A buffer bar slides through a 363 x 34 mm window in the vehicle's 1.5 mm front sheet and needs a seat behind it. Datum: the window's centre on the outer skin; x across, z up, depth inward, in mm.

- The bar is 360 x 31; its back is at depth 5 and travels 13.5 further.
- A foam pad, 224 long, 25 high and 24 deep as fitted, fills the space behind it.
- Two shoulder screws with M5 threads guide the bar, at x ±166.
- Two cams, 16 across, move with the bar at x ±124 and pass out behind; the bar can skew a little.
- Two switches on the far side: M4 at x ±87.3, z ±10.
- Two struts hold the seat from behind with M6 screws at x ±148, z 4.1.

The worst blow is 8 kN, through the pad. The front sheet may be counted as part of the structure. 300 a year.

The blow enters over the pad's 224 mm and leaves at struts 296 mm apart. That bends the seat with 8 kN × (148 − 56) / 2 = 368 N m. A channel of 3.04 mm S235 alone would see about 270 MPa, past its yield. Welded by both flanges to the front sheet, above and below the window, it shares the bending with that sheet, and I estimate a little over 100 MPa, to be tested.

The web lies at depth 29, where bar and fitted pad end. The channel is 40 mm high inside, which gives the bar 4.5 mm above and below, and 380 mm long, so the bar's ends are free.

All functions share the web. It has M5 threads for the guide screws, M4 threads for the switches and 8.5 mm holes for the struts' M6 screws, because a welded sheet strays. The cams pass through 20 mm holes with 2 mm of air all round for skew. The part is laser-cut and bent, then drilled and tapped in a jig so that cams and switches agree.

The part in build123d (millimetres):

```python
"""Bar seat. The origin is the window's centre on the outer skin; x is across, y is up (the brief's z) and z points outward, so that depth is -z."""

from math import acos, cos, radians, sin, tan
from build123d import *

HOOD_T, SKIRT_T, BRACKET_T, FLAT_T = 1.52, 1.9, 2.28, 3.04
DECK_T = 15.88
BEND_R = {HOOD_T: 1.6, SKIRT_T: 2, BRACKET_T: 2.5, FLAT_T: 3.2}
WIDE = {4: 5.5, 5: 6.5, 6: 8.5, 10: 13}  # where a cover or a strut meets a weldment, which strays by 0.5 to 1
BAR_PROUD = 20
BAR_SCREW_X = 166
BAR_Z = 350
BAR_T = 25
BAR_SEAT_L = 380
BAR_SEAT_H = 40
BAR_PAD = (224, 25, 25)
CAM_X = 124
CAM_L = 35
CAM_TIP = 9
CAM_ANGLE = 30
CAM_HOLE = 20
BAR_SWITCH = (50, 30, 16)
BAR_SWITCH_PITCH = 20
PLUNGER_PRESET = 0.7
ROLLER_D = 12
ROLLER_REACH = 26
STRUT = (25, 20)
STRUT_X = 148
STRUT_Y = -243
FOAM_SQUEEZE = 1  # the bar pad is cellular polyurethane (500 kg/m3, 1.4 MPa at half height), fitted so much under its free size
DECK_TOP = 380
DECK_Z = DECK_TOP - DECK_T


def square_of(a, b=None, centre=(0, 0)):
    return [(centre[0] + i * a, centre[1] + j * (b or a)) for i in (-1, 1) for j in (-1, 1)]


def corner_arc(a, b, c, r):
    """Start, middle and end of the arc of radius r that rounds the corner a-b-c."""
    u, v = (a - b).normalized(), (c - b).normalized()
    half = acos(max(-1, min(1, u.dot(v)))) / 2
    return b + u * (r / tan(half)), b + (u + v).normalized() * (r / sin(half) - r), b + v * (r / tan(half))


def outline(points, plane=Plane.XY):
    """A sketch through corners (x, y) or (x, y, radius)."""
    spots, corners = [Vector(p[0], p[1]) for p in points], []
    for k, p in enumerate(points):
        r = p[2] if len(p) > 2 else 0
        corners.append(corner_arc(spots[k - 1], spots[k], spots[(k + 1) % len(spots)], r) if r else (spots[k],))
    edges = []
    for here, ahead in zip(corners, corners[1:] + corners[:1]):
        if len(here) == 3:
            edges.append(Edge.make_three_point_arc(*here))
        if (ahead[0] - here[-1]).length > 1e-6:
            edges.append(Edge.make_line(here[-1], ahead[0]))
    return plane * Face(Wire(edges))


def pad(points, amount, plane=Plane.XY, mode=Mode.ADD):
    extrude(outline(points, plane), amount, dir=plane.z_dir, mode=mode)


def boss(d, amount, spots=((0, 0),), plane=Plane.XY, mode=Mode.ADD):
    extrude([plane * Pos(x, y) * Face(Wire.make_circle(d / 2)) for x, y in spots], amount, dir=plane.z_dir, mode=mode)


def holes(d, amount, spots=((0, 0),), plane=Plane.XY):
    boss(d, amount, spots, plane, Mode.SUBTRACT)


def level(z):
    return Plane.XY.offset(z)


def fold(path, t, span, plane=Plane.YZ, r=None):
    """Bent sheet. path: one face's section, with the metal on its left; span: (from, to) along the bends, or a function of the inner face's point."""
    r, spots = r or BEND_R[t], [Vector(*p) for p in path]
    ways = [(b - a).normalized() for a, b in zip(spots, spots[1:])]
    lefts = [Vector(-w.Y, w.X) * t for w in ways]
    reach = span if callable(span) else lambda point: span
    start, start_span = spots[0], reach(spots[0] + lefts[0])
    for k, way in enumerate(ways):
        last = k == len(ways) - 1
        if last:
            end, end_span = spots[-1], reach(spots[-1] + lefts[k])
        else:
            end, mid, onward = corner_arc(*spots[k:k + 3], r + t * (way.cross(ways[k + 1]).Z > 0))
            end_span, onward_span = reach(end + lefts[k]), reach(onward + lefts[k + 1])
            bend_span = max(end_span[0], onward_span[0]), min(end_span[1], onward_span[1])
            if abs(end_span[1] - onward_span[1]) < 0.1:
                end_span = onward_span = bend_span
        leg = Plane(plane.from_local_coords(start), plane.from_local_coords(way) - plane.origin, plane.origin - plane.from_local_coords(lefts[k]))
        length = (end - start).length
        pad([(0, start_span[0]), (length, end_span[0]), (length, end_span[1]), (0, start_span[1])], -t, leg)
        if not last:
            inner = end + lefts[k], mid + (lefts[k] + lefts[k + 1]).normalized() * t, onward + lefts[k + 1]
            sector = Wire([Edge.make_three_point_arc(end, mid, onward), Edge.make_line(onward, inner[2]), Edge.make_three_point_arc(*inner[::-1]), Edge.make_line(inner[0], end)])
            extrude(plane.offset(bend_span[0]) * Face(sector), bend_span[1] - bend_span[0], dir=plane.z_dir)
            start, start_span = onward, onward_span


BAR_SCREWS = [(s * BAR_SCREW_X, 0) for s in (-1, 1)]
BAR_PAD_FITTED = BAR_PAD[1] - FOAM_SQUEEZE
BAR_SEAT_DEPTH = BAR_T - BAR_PROUD + BAR_PAD_FITTED
STRUT_Z = DECK_Z - STRUT[1] / 2
STRUT_ENDS, STRUT_SCREWS = ([(s * STRUT_X, v) for s in (1, -1)] for v in (STRUT_Z - BAR_Z, STRUT_Y))
CAM_SPOTS = [(s * CAM_X, 0) for s in (1, -1)]
ROLLER_DEPTH = BAR_PAD_FITTED + FLAT_T + BAR_SWITCH[2] / 2  # behind the bar
ROLLER_X = CAM_X - CAM_TIP / 2 - (CAM_L - ROLLER_DEPTH) * tan(radians(CAM_ANGLE)) - ROLLER_D / 2 / cos(radians(CAM_ANGLE))  # the roller rests on the cam's cone
BAR_SWITCH_X = ROLLER_X + PLUNGER_PRESET - ROLLER_REACH
BAR_SWITCH_TAPS = square_of(BAR_SWITCH_X, BAR_SWITCH_PITCH / 2)

half, web = BAR_SEAT_H / 2, -BAR_SEAT_DEPTH
with BuildPart() as p:
    fold([(half, -HOOD_T), (half, web), (-half, web), (-half, -HOOD_T)], FLAT_T, (-BAR_SEAT_L / 2, BAR_SEAT_L / 2))
    holes(5, -FLAT_T, BAR_SCREWS, level(web))
    holes(WIDE[6], -FLAT_T, STRUT_ENDS, level(web))
    holes(CAM_HOLE, -FLAT_T, CAM_SPOTS, level(web))
    holes(4, -FLAT_T, BAR_SWITCH_TAPS, level(web))

result = p.part
```
